- Keeps two flange bearings at their distance when the pulleys at both ends of their shaft are bolted up.
- The shaft is 30 mm in diameter and turns at 3,600 rpm. The part turns with it.
- The facing ends of the bearings' inner rings are nominally 222 mm apart. The bearings are bolted to two plates of a welded head, so this can be about a millimetre out. Each ring is 30 mm inside and 44 mm outside.
- A fixed guard tube with a 41 mm bore surrounds the shaft between the bearings, and the plates that carry these have 40 mm holes around it. Neither guard nor plates must be touched.
- Each end bolt is M10, class 8.8, and can clamp with about 27 kN.
- Damp and dusty. 300 a year.

Without a solid piece between the rings, 27 kN of bolt force would draw the bearings together and load their balls sideways. A plain tube carries it from ring to ring.

I choose 35 × 2 mm in S235. Its bore is 31 mm, which slides over the shaft with 0.5 mm all round. The outside leaves 3 mm to the guard and 2.5 mm to the plates' holes, and the wall lies fully on the rings' faces. The section is 207 mm², so full bolt force gives 27,000 / 207 = 130 MPa, well below yield.

A tube cut to the nominal 222 mm would fit only a head welded exactly to size. On one that is 1 mm wider, the bolts would still draw the bearings together; on a narrower one, the tube would force them apart. So I have each tube fitted to its own head. Both bearings are bolted on with the shaft through them, which holds their rings straight; the length over the rings' outer ends, less the two rings themselves, is the gap. The tube starts at 224 mm, enough for a gap of 223 mm, and is brought to the measured gap within 0.1 mm. The shaft and one bearing come off again to let it in. The program draws the tube at the nominal 222 mm.

Both ends must be square, or the rings would be pressed askew, and a saw doesn't cut true enough for that. The tube is sawn from stock, faced in a lathe at both ends to 224 mm, deburred and plated. One end is then faced back to the measured gap, with the ends parallel within 0.05 mm, deburred again and greased against rust. The piece is zinc plated, as paint on its ends would creep under the clamping force and let the bolts go slack.

CAD program (build123d, mm):

```python
"""Shaft sleeve. Lies between the inner rings of the cross shaft's bearings, so that the end bolts don't draw these together."""

from build123d import *

CUT = Mode.SUBTRACT
CAGE_WALL = 2
HEAD_X = 448
INSERT_BACK = 2
BRACKET_X = 230


def round_tube(diameter, wall, start, end):
    """A tube along X."""
    with BuildSketch(Plane.YZ.offset(start)) as section:
        Circle(diameter / 2)
        Circle(diameter / 2 - wall, mode=CUT)
    extrude(section.sketch, end - start)


SLEEVE_D = 35

with BuildPart() as part:
    round_tube(SLEEVE_D, CAGE_WALL, BRACKET_X - INSERT_BACK, HEAD_X + INSERT_BACK)  # the nominal gap; made 2 longer, then faced to the gap measured on each head

result = part.part
```
